- Joins the shoulder and elbow housings of a robot arm and keeps their two joint axes parallel.
- Origin: the shoulder housing's face, on the tube's axis. The elbow housing's face is 663 mm away. 0° is square to both joint axes.
- A spigot 93.6 mm across and 36 mm long enters from each face. 10 mm from the face it has eight M6 radial threads, every 45° from 22.5°, and 6 mm dowel holes at 0° and 180°.
- A plastic collar at each end is held by two M2 screws, 10 mm from the face, at 263.5° and 276.5°.
- The arm's wiring runs through the middle.
- Loads: up to 600 N m in bending and 480 N m in twist.
- Weight counts, as the shoulder drive lifts it.
- Indoor, dusty, wiped clean.
- Quantity: 300 a year.

A straight link with room for wires is a tube, so it is sawn from drawn 6063-T6 and needs no tool beyond a drilling jig.

It is 100 mm outside and 94 inside, which leaves 0.2 mm round the spigots for adhesive. The section modulus is 21,500 mm³, so 600 N m gives 28 MPa. The holes at the ends take less than a quarter of the circumference, which raises that to about 36 MPa, far below yield. The 480 N m twist adds 480,000 / 43,000 = 11 MPa. The tube weighs 914 mm² x 663 mm x 2.7 g/cm³ = 1.6 kg.

The dowel holes at both ends are reamed in line, because they, not the clearance holes for the M6 screws, set the two axes parallel. The collars' M2 threads are cut straight into the 3 mm wall. Anodising protects the bare surface.

The part in CadQuery (millimetres):

```python
"""Arm tube."""

import cadquery as cq

UPPER_ARM = 845
CLEAR = {2: 2.4, 2.5: 2.9, 3: 3.4, 4: 4.5, 5: 5.5, 6: 6.6, 8: 9}
SHELL_2_REACH, SHELL_3_REACH = 104, 78  # from the axis to the branch's face
TUBE_D, TUBE_BORE = 100, 94
TUBE_L = UPPER_ARM - SHELL_2_REACH - SHELL_3_REACH
TUBE_SCREWS, TUBE_SCREW_IN, TUBE_DOWEL = 8, 10, (6, 10)
COLLAR_SCREW_IN = 10
COLLAR_SCREW_ANGLE = 6.5


def around(count):
    """Places round a cylinder, facing out, half a step off the x axis."""
    return [360 * (k + 0.5) / count for k in range(count)]


def drill(body, angles, inset, d):
    """Holes through the tube's wall at the given angles, near both ends."""
    bits = cq.Workplane("YZ").pushPoints([(0, inset), (0, TUBE_L - inset)]).circle(d / 2).extrude(TUBE_D)
    for angle in angles:
        body = body.cut(bits.rotate((0, 0, 0), (0, 0, 1), angle))
    return body


def tube_dowels():
    """Two opposite places that clock a shell in the tube, so that J2 and J3 are parallel"""
    return [0, 180]


def collar_screws():
    """Two places on the side toward the base axis."""
    return [-90 + side * COLLAR_SCREW_ANGLE for side in (-1, 1)]


tube = cq.Workplane("XY").circle(TUBE_D / 2).circle(TUBE_BORE / 2).extrude(TUBE_L)
tube = drill(tube, around(TUBE_SCREWS), TUBE_SCREW_IN, CLEAR[6])  # spigot screws
tube = drill(tube, collar_screws(), COLLAR_SCREW_IN, 2)  # collar screws
tube = drill(tube, tube_dowels(), TUBE_SCREW_IN, TUBE_DOWEL[0])  # dowels

result = tube
```
